The end section of an insulating switch shaft: it takes torque from a drive sleeve, turns a detent cam and holds one side of a live blade pack. Measure from the pole's centre plane, outward along the shaft.

The housing bore is 34.3 mm with its floor at 12.6 mm; beyond it is a 23.4 mm hole. Blade and leaf spring fill the space from 2.1 to 8.1 mm, with a waist 15 mm wide and 27.4 mm long between shoulders. The spring pushes outward with 80 N at the centre. At the plane the next section meets it with two jaws, 12.5 to 16.7 mm radius, one with a 40-degree tongue 4 mm long, the other with a groove to match.

Cam and sleeve are 22 mm inside, with four inward flutes of 11.5 mm radius centred 19.7 mm out, at 45, 130, -130 and -45 degrees; the cam's hole is 0.05 mm smaller all round. Angles run from the blade's length, anticlockwise seen from outside, with the next section's tongue at 90. The cam sits at 16 to 26 mm. The sleeve starts anywhere from 28 to 38 mm; keep within 60 mm. Torque is 24 N m. We need 40,000 yearly.

Torque, insulation and a sliding fit in one piece point to injection-moulded PA6-GF30, in a V0 grade because arcs are near.

The outer end is a cross, 0.1 mm inside the sleeve's section, 0.05 mm inside the cam's and 55 mm long from the pole. That leaves about 17 mm in the sleeve at its farthest. The uneven flutes make one arm wider, so the sleeve fits one way only. A cam turned over also goes on, but then the shaft cannot turn. Four slides form the cross, so it needs no taper. A square core, 8.6 mm at the tip, leaves about 3.8 mm under the flutes. There is a 3 mm groove across each arm near the tip.

The journal is 34 mm, with a 0.5 mm flat that keeps the gate scar off the bore. Two hollows even out its thickness, and the 2.4 mm rib between them supports the spring.

The jaws clear the waist by 0.1 mm a side at the spring's seat and, with their draft, by about 0.15 mm at the blade. Two keys, at 14.6 mm radius, share the torque: 24 / (2 x 0.0146) = 820 N each, about 50 MPa on their flanks.

CAD program (CadQuery, mm):

```python
"""Rotor end."""

from math import cos, radians, sin, sqrt, tan
import cadquery as cq

POLE = 40  # pitch of the poles inside the housing
DRAFT, BORE_DRAFT = 1, 0.6
FIT = 0.1
KEY_FIT = 0.05
BAR_T = 3
BLADE_T = 3
WAIST = 15
WAIST_L = 27.4
PAD_H = 0.6
BLADE_IN = BAR_T / 2 + PAD_H
LEAF_T = 0.8
LEAF_RISE = 2.2
LEAF_SEAT = BLADE_IN + BLADE_T + LEAF_RISE + LEAF_T
ROTOR_END = 95  # tip of the cross, from the middle pole of three
ROTOR_D, ROTOR_BORE, ROTOR_WEB = 34, 24.8, 2.4
ROTOR_SHOULDER = 12.5
JAW_OUT, JAW_IN, TONGUE_ANGLE, TONGUE_L = 16.7, 12.5, 40, 4
JAW_GAP = 0.3  # between the sections, so that the studs that clamp the housing cannot clamp the shaft
GATE_FLAT = 0.5  # on each journal: it keeps the gate's scar clear of the bore
CROSS_CORE, CROSS_HOLE = 8.6, 23.4  # its square hollow, and its hole in the housing
GROOVE_AT, GROOVE_W, GROOVE_R = 5.5, 3, 9.5  # near the tip of the cross
SLEEVE_D = 25
SLEEVE_T = 1.5
LONG_FLUTE = (10, 19.7, (45, 130, -130, -45))  # radius, its centre's distance from the axis, and directions


def polar(r, angle):
    return r * cos(radians(angle)), r * sin(radians(angle))


def inset(height, angle=DRAFT):
    """How far a drafted side moves over a height."""
    return height * tan(radians(angle))


def cross(z0, z1, grow=0, d=SLEEVE_D - 2 * SLEEVE_T, flute=LONG_FLUTE):
    """A length of the sleeve's inside section, grown all round; with -FIT it is this part's cross.
    The arm toward -X is the widest, so the sleeve goes on one way only, and the cam at one angle for each face."""
    radius, centre, turns = flute
    plane = cq.Workplane("XY", origin=(0, 0, z0))
    flutes = (
        plane.pushPoints([polar(centre, turn) for turn in turns])
        .circle(radius + SLEEVE_T - grow)
        .extrude(z1 - z0)
    )
    return plane.circle(d / 2 + grow).extrude(z1 - z0).cut(flutes).edges("|Z").fillet(0.8)


def jaws():
    """Two jaws from the spring's seat down to the pole; the tongue of one enters the groove of the next section's."""
    top, bottom = LEAF_SEAT, -TONGUE_L
    d = inset(top - bottom, BORE_DRAFT)
    ring = (
        cq.Workplane("XZ")
        .polyline([(JAW_IN, top), (JAW_OUT, top), (JAW_OUT - d, bottom), (JAW_IN + d, bottom)])
        .close()
        .revolve(360, (0, 0, 0), (0, 1, 0))
    )
    half = (WAIST_L - 0.4) / 2
    sides = (
        cq.Workplane("XZ")
        .polyline([(-half, top), (half, top), (half - d, bottom), (d - half, bottom)])
        .close()
        .extrude(ROTOR_D / 2, both=True)
    )
    half = WAIST / 2 + FIT
    waist = (
        cq.Workplane("YZ")
        .polyline([(-half, top), (half, top), (half + d, bottom), (-half - d, bottom)])
        .close()
        .extrude(ROTOR_D / 2, both=True)
    )

    x, y = polar(ROTOR_D, 90 - TONGUE_ANGLE / 2)  # radial flanks, which do not spread the groove
    slope = sin(radians(TONGUE_ANGLE / 2))
    tongue_h = TONGUE_L + JAW_GAP / 2
    tip = inset(tongue_h) / slope
    tongue = (
        cq.Workplane("XY", origin=(0, 0, JAW_GAP / 2))
        .polyline([(0, tip), (-x, tip - y), (x, tip - y)])
        .close()
        .extrude(-tongue_h, taper=DRAFT)
    )
    beside_tongue = (
        cq.Workplane("XY", origin=(0, 0, -TONGUE_L))
        .rect(2 * ROTOR_D, 2 * ROTOR_D)
        .extrude(tongue_h)
        .cut(tongue)
    )
    wider = (KEY_FIT + inset(TONGUE_L)) / slope
    groove = (
        cq.Workplane("XY")
        .polyline([(0, -wider), (x, y - wider), (-x, y - wider)])
        .close()
        .extrude(TONGUE_L + JAW_GAP, taper=DRAFT)
    )

    def is_root(edge):
        c = edge.Center()
        z = TONGUE_L + JAW_GAP if c.y > 0 else JAW_GAP / 2
        return abs(c.x) < JAW_IN / 2 and abs(c.z - z) < 0.01

    pair = ring.intersect(sides).cut(waist).cut(beside_tongue).cut(groove)
    return pair.edges("%LINE").filter(is_root).fillet(0.4)


def journal():
    """The section that runs in the housing; its flat lies along the blades, where the hand puts no load."""
    height = ROTOR_SHOULDER - LEAF_SEAT
    x = ROTOR_D / 2 - GATE_FLAT
    flat = (
        cq.Workplane("XZ")
        .polyline([
            (x, ROTOR_SHOULDER),
            (x - inset(height), LEAF_SEAT),
            (ROTOR_D, LEAF_SEAT),
            (ROTOR_D, ROTOR_SHOULDER),
        ])
        .close()
        .extrude(ROTOR_D, both=True)
    )
    return (
        cq.Workplane("XY", origin=(0, 0, ROTOR_SHOULDER))
        .circle(ROTOR_D / 2)
        .extrude(-height, taper=DRAFT)
        .cut(flat)
    )


def rotor_core(z, deep):
    """One of two hollows behind the spring's seat; the rib between them carries the spring."""
    r, x = ROTOR_BORE / 2, ROTOR_WEB / 2
    y = sqrt(r**2 - x**2)
    section = (
        cq.Sketch()
        .segment((x, y), (x, -y))
        .arc((x, -y), (r, 0), (x, y))
        .assemble()
        .vertices()
        .fillet(1)
    )
    return (
        cq.Workplane("XY", origin=(0, 0, z))
        .placeSketch(section)
        .extrude(deep, taper=DRAFT)
        .faces(">Z")
        .edges()
        .fillet(0.6)
    )


ROTOR_TIP = ROTOR_END - POLE

hollow = rotor_core(LEAF_SEAT, 2)
rotor = journal().cut(hollow).cut(hollow.mirror("YZ")).union(jaws())

# formed by slides, so it needs no taper
stem = cross(ROTOR_SHOULDER, ROTOR_TIP, -FIT).faces(">Z").edges().chamfer(0.6)
core = (
    cq.Workplane("XY", origin=(0, 0, ROTOR_TIP))
    .placeSketch(cq.Sketch().rect(CROSS_CORE, CROSS_CORE, angle=45).vertices().fillet(1.5))
    .extrude(ROTOR_SHOULDER - ROTOR_TIP, taper=BORE_DRAFT)
)
rotor = rotor.union(stem).cut(core)

# the roots of the cross, outside and in its hollow
reach = CROSS_HOLE / 2
rotor = rotor.edges(
    cq.selectors.BoxSelector(
        (-reach, -reach, ROTOR_SHOULDER - 0.1),
        (reach, reach, ROTOR_SHOULDER + 0.1),
        boundingbox=True,
    )
).fillet(0.6)

grooves = (
    cq.Workplane("XY", origin=(0, 0, ROTOR_TIP - GROOVE_AT))
    .rect(ROTOR_D, ROTOR_D)
    .rect(2 * GROOVE_R, 2 * GROOVE_R)
    .extrude(GROOVE_W)
)

result = rotor.cut(grooves)
```
